Three neighbouring teeth of a motor's core belong to one phase, and the middle one must be magnetised the other way. Please lay out their winding, nine turns on each tooth; 180,000 such groups a year.

From the motor's axis and the core's middle plane: teeth are 5 mm wide, 13.33° apart, and free for wire from about radius 36 to 51. The slots narrow inward, and the next tooth's coil takes the other half of each. Liners 0.2 mm thick cover the flanks and end at ±15.5 mm. Slot mouths are 2.2 mm wide. A standing board lies at -20.2 mm and a turning floor at +23 mm. Both wire ends must leave on the plus side, pointing inward to radius 31.5, over a rim that ends at 14.5. The current is 11 A continuously and 32 A for starts.

One length of enamelled copper runs round all three teeth, so the group has no joint inside it. It goes out along the first tooth, back along the second in the other sense, and out along the third, which reverses the middle coil.

The wire is a single one of 1.4 mm copper, 1.5 mm over its enamel: 11 A over 1.54 mm² is 7.1 A/mm², and it passes the 2.2 mm mouth with 0.7 mm to spare. Seven 0.56 mm strands in hand would give 1.72 mm², but even bare they bundle to 1.68 mm, too thick for the pitch and for the slot's narrow end. Nine turns lie in one layer on each flank, 1.55 mm apart. The first starts at radius 37. There the slot's centre line is 4.33 mm from the tooth's, and the wire reaches 4.25 mm, so two coils just clear each other.

On the minus side the plain end turns reach 19.4 mm and miss the board. The crossings between teeth are on the plus side, lifted over the end turns, and reach 20.6 mm. The two ends leave there at 17.4 and 19.5 mm, so they pass at different heights.

The part in build123d (millimetres):

```python
"""Stator coil group."""

from math import cos, radians, sin
from build123d import *

TEETH = 27
SHEET_T, SHEETS = 0.5, 56
STACK = SHEET_T * SHEETS
TOOTH_W = 5
LINER_T, LINER_OVERHANG = 0.2, 1.5
WIRE_D, TURNS, WIRE_PITCH, FIRST_TURN = 1.5, 9, 1.55, 37
TAIL_END, TAIL_R, START_TAIL_Z, END_TAIL_Z, CROSSING_LIFT = 31.5, 2.25, 17.4, 19.5, 1.2
SLOT_PITCH = 360 / TEETH
LINER_END = STACK / 2 + LINER_OVERHANG


def polar(r, angle):
    return r * cos(radians(angle)), r * sin(radians(angle))


def conductor(tooth, k, z, u=None):
    """A point on the k-th straight length of wire from a tooth's root; the lengths lie on its two flanks in turn."""
    beside = (TOOTH_W + WIRE_D + 0.1) / 2 + LINER_T
    return Vector(u or FIRST_TURN + k * WIRE_PITCH / 2, beside if k % 2 else -beside, z).rotate(Axis.Z, tooth * SLOT_PITCH)


def coil_path():
    """One wire round three teeth: out along the first, back along the second in the other sense, and out along the third."""
    last, end = 2 * TURNS - 1, LINER_END - 0.4
    lengths = [(tooth, k if tooth else last - k) for tooth in (-1, 0, 1) for k in range(last + 1)]
    with BuildLine() as path:
        here = conductor(-1, 0, -end)
        FilletPolyline(conductor(-1, 0, START_TAIL_Z, TAIL_END), conductor(-1, 0, START_TAIL_Z), here, radius=TAIL_R)
        for i, (this, following) in enumerate(zip(lengths, lengths[1:])):
            way = Vector(0, 0, 1 if i % 2 else -1)
            over, down = conductor(*following, way.Z * end), conductor(*following, -way.Z * end)
            if this[0] == following[0]:
                ThreePointArc(here, (here + over) / 2 + way * (over - here).length / 2, over)
                if following != lengths[-1]:
                    Line(over, down)
            else:
                lift = way * (TOOTH_W / 2 + WIRE_D / 2 + CROSSING_LIFT + 0.3)
                FilletPolyline(here, here + lift, over + lift, down, radius=TOOTH_W / 2 + WIRE_D / 2)
            here = down
        FilletPolyline(over, conductor(1, last, END_TAIL_Z), conductor(1, last, END_TAIL_Z, TAIL_END), radius=TAIL_R)
    return path.wire()


path, start = coil_path(), conductor(-1, 0, START_TAIL_Z, TAIL_END)
with BuildPart() as coils:
    with BuildSketch(Plane(start, z_dir=(*polar(1, -SLOT_PITCH), 0))):
        Circle(WIRE_D / 2)
    sweep(path=path)

result = coils.part
```
